- Two in each vacuum interrupter, 40,000 a year.
- Job: join a stem to its contact disc so that the current itself makes a magnetic field along the axis, which keeps an arc of 35 kA peak spread out. Two cups face each other; their fields must add.
- Datum: the stem's seat, z = 0, positive toward the disc.
- Stem: flat seat, Ø24 or Ø28, with a spigot Ø11.9 × 4.9 mm.
- Disc: Ø52, seated at z = 19 mm, with a Ø39.9 spigot reaching back 1.5 mm. It has six slits and can be turned to suit.
- Support: a steel post, Ø23.9, from z = 5 to 17.4 mm, to be centred. It takes the 2,300 N contact force.
- Surroundings: a shield with a Ø69.2 bore, to be kept 7 mm away; high vacuum; brazing near 780 °C.

The current has to travel round the axis on its way up, so the cup's wall is cut into a short coil. Six slots, 1.4 mm wide and tilted 22°, leave six slanted fingers that end under the disc. Every cup has the same hand; facing each other, two of them add their fields.

The slots are flat planes whose floors lie 10 mm from the axis, so a saw can cut them from outside on a tilted indexer. The blank is forged copper, turned on both sides.

The wall is Ø52 outside and Ø40 inside, 6 mm thick, and locates the disc's spigot. It leaves 8.6 mm to the shield's bore. Slotted like this it is springy, so the force goes through the support into the 6 mm floor. A recess there, Ø24 and 1 mm deep, centres the support.

The underside slopes from Ø28 outward, and its edge has a 2 mm radius to lower the electric field.

CAD program (build123d, mm):

```python
"""Contact cup."""

from math import radians, tan
from build123d import *

EDGE = 0.5  # chamfer on turned edges
RELIEF = 0.1  # keeps a second seat clear of the first; filler takes it up
SHOULDER_D, SPIGOT_D, SPIGOT_L = 28, 12, 4.9
CONTACT_D, CUP_BORE, CUP_FLOOR, CUP_H, CUP_CONE = 52, 40, 6, 19, 2
SLOTS, SLOT_W, SLOT_ANGLE = 6, 1.4, 22  # they make the cup's wall a coil with an axial field
SLOT_EXIT, SLOT_ROOT = 14, 10  # from the axis: where a slot leaves the rim, and its floor
SUPPORT_D = 24
RIM_R = 2
SUPPORT_Z = SPIGOT_L + RELIEF


def corners(sketch, *points):
    """The corners of a sketch that lie at these points."""
    return [sketch.vertices().sort_by_distance(point)[0] for point in points]


def slot_plane(i):
    """The middle plane of a slot: x runs up the slot, and the origin lies on its floor."""
    z = CUP_H - SLOT_EXIT * tan(radians(SLOT_ANGLE))
    return Rot(0, 0, i * 360 / SLOTS) * Pos(0, -SLOT_ROOT, z) * Rot(0, -SLOT_ANGLE, 0)


with BuildPart() as cup:
    with BuildSketch(Plane.XZ) as half:
        Polygon((SPIGOT_D / 2, 0), (SHOULDER_D / 2, 0), (CONTACT_D / 2, CUP_CONE), (CONTACT_D / 2, CUP_H),
                (CUP_BORE / 2, CUP_H), (CUP_BORE / 2, CUP_FLOOR), (SUPPORT_D / 2, CUP_FLOOR),
                (SUPPORT_D / 2, SUPPORT_Z), (SPIGOT_D / 2, SUPPORT_Z), align=None)
        fillet(corners(half, (CONTACT_D / 2, CUP_CONE)), RIM_R)
        chamfer(corners(half, (SPIGOT_D / 2, 0), (CUP_BORE / 2, CUP_H)), EDGE)
    revolve(axis=Axis.Z)
    with Locations([slot_plane(i) for i in range(SLOTS)]):
        Box(2 * CONTACT_D, CONTACT_D, SLOT_W, align=(Align.CENTER, Align.MAX, Align.CENTER), mode=Mode.SUBTRACT)

result = cup.part
```
